The video module in a small camera drone gives off 0.8 W directly under the plastic crown of the housing. Left alone, the heat would enter the crown through a soft thermal pad of only 10 x 10 mm, and plastic conducts poorly. Spread it.

Datum: centre of the crown's flat inner face, X toward the nose. The flat is 21.3 mm across. The pad is centred on it. Two plastic bosses, up to 3.0 mm thick, stand on the flat at (7, -4.2) and (-7.3, 3.3). Between the flat and the module there is 1.1 mm, and the 1 mm pad should be squeezed by a fifth, to 0.8 mm. The part hangs from the crown in flight and in falls, and every gram counts. 200,000 drones a year.

With 1.1 mm of room and 0.8 mm for the squeezed pad, 0.3 mm is left, so the spreader is a flat disc of that thickness. Its adhesive takes some 0.05 mm more, so the pad is squeezed to about 0.75 mm, by a quarter and not by the fifth asked for. The disc as drawn misses that need: it must be thinned to 0.25 mm, which with the adhesive fills the 0.3 mm and leaves the pad its 0.8 mm.

Almost pure aluminium, half-hard 1050-H14, conducts well and weighs little: about 330 mm² x 0.3 mm x 2.7 g/cm³ = 0.27 g. At 21 mm across it nearly fills the flat, and the heat enters some 330 mm² of plastic instead of 100. If it spreads evenly, the temperature drop through the crown falls to under a third.

Two 3.3 mm holes clear the bosses. Both lie outside the pad's square, so none of the contact area is lost. The disc also goes over the bosses when it is turned half round, but then it sits 0.95 mm off centre, and its edge runs 0.8 mm past the flat, onto the crown's curve, and is held off. The fitter turns it so that its rim lies within the flat all round.

It is pierced and blanked from strip that already carries adhesive and a liner on one face. The fitter peels it and presses it to the crown.

The model, in OpenSCAD:

```openscad
// Heat spreader. Self-adhesive; it passes the video module's 0.8 W to the crown.
//
// Z is up: the pad touches the face at Z = 0, and the adhesive face at Z = 0.3 lies on the crown's flat, the brief's datum.

$fn = 96;

video_screws = [[7, -4.2], [-7.3, 3.3]];  // the two bosses on the crown, X toward the nose
spreader_d = 21;
spreader_t = 0.3;
spreader_hole = 3.3;

module plate() {
    linear_extrude(spreader_t)
        difference() {
            circle(d = spreader_d);
            for (p = video_screws)
                translate(p) circle(d = spreader_hole);
        }
}

plate();
```
